A touchscreen sits in a cut-out in a cabinet door, its bezel outside on a foam gasket. Design the part that pulls it tight from inside.

From the screen's centre and the door's inner face:

- Cut-out: 212 x 142. Screen body: 210 x 140.
- The body's back is 35.5 inside when the gasket is loose.
- Two M5 threads, 9 deep, in the back, 70 left and right.
- The gasket is 3 thick. It must be squeezed by 0.6 to 1, and never more, at about 50 N per mm.
- No fixings may show on the door or be welded to it here.
- 300 a year.

A bridge answers this: its legs stand on the door beside the cut-out, and two screws draw the screen back towards its web. The door itself needs no fixing.

It is a channel in 2 mm S235, laser-cut, folded twice and zinc plated, 232 wide and 100 high. The legs land 8 outside the cut-out. They are 36.35 deep inside, so the screen's back meets the web after 0.85 mm of squeeze, and overtightening cannot crush the foam. The screw holes are 5.5.

The web gives little. Tight screws hold it flat on the screen's back, so only the 45 from each screw to its leg can bend, by about 0.002 mm for each newton on a leg. Shared with the foam, about 0.8 of the 0.85 mm reaches the gasket. Only a far stiffer foam would call for a thicker web.

That is the middle of the range. Legs 36.5 deep would be too near its top: folded 0.1 too deep, they would squeeze the foam by 1.04. The depth of 36.35 is held to 0.15 either way, so the web stops the screen after 0.7 to 1 mm, and the foam is squeezed by about 0.66 to 0.95. Even a web that gave nothing would not take it past 1. This is closer than folding commonly holds, so the press is set on a trial piece and the legs of each batch are measured.

CAD program (CadQuery, mm):

```python
"""Screen clamp. Y = 0 is the web's face away from the screen; the legs run along +Y and end on the door's inner face."""

import cadquery as cq

SKIN = 1.5
BOX_T = 2
WINDOW = (212, 142)
SCREEN_GAP = 2.15  # the gasket's 3 less 0.85 of squeeze; makes the legs 36.35 deep inside, to be held to 0.15 either way
SCREEN_DEPTH = 40
BRIDGE_SCREW = 70


def channel(width, depth, t, length):
    """Sheet folded into a U that opens towards +Y, with an inner bend radius of t."""
    outside = (
        cq.Workplane("XY")
        .box(width, depth, length, centered=(True, False, True))
        .edges("|Z and <Y")
        .fillet(2 * t)
    )
    inside = (
        cq.Workplane("XY", origin=(0, t, 0))
        .box(width - 2 * t, depth, length, centered=(True, False, True))
        .edges("|Z and <Y")
        .fillet(t)
    )
    return outside.cut(inside)


screw_holes = (
    cq.Workplane("XZ")
    .pushPoints([(-BRIDGE_SCREW, 0), (BRIDGE_SCREW, 0)])
    .circle(5.5 / 2)
    .extrude(-BOX_T)
)
bridge = channel(WINDOW[0] + 20, SCREEN_DEPTH - SCREEN_GAP - SKIN + BOX_T, BOX_T, 100).cut(screw_holes)

result = bridge
```
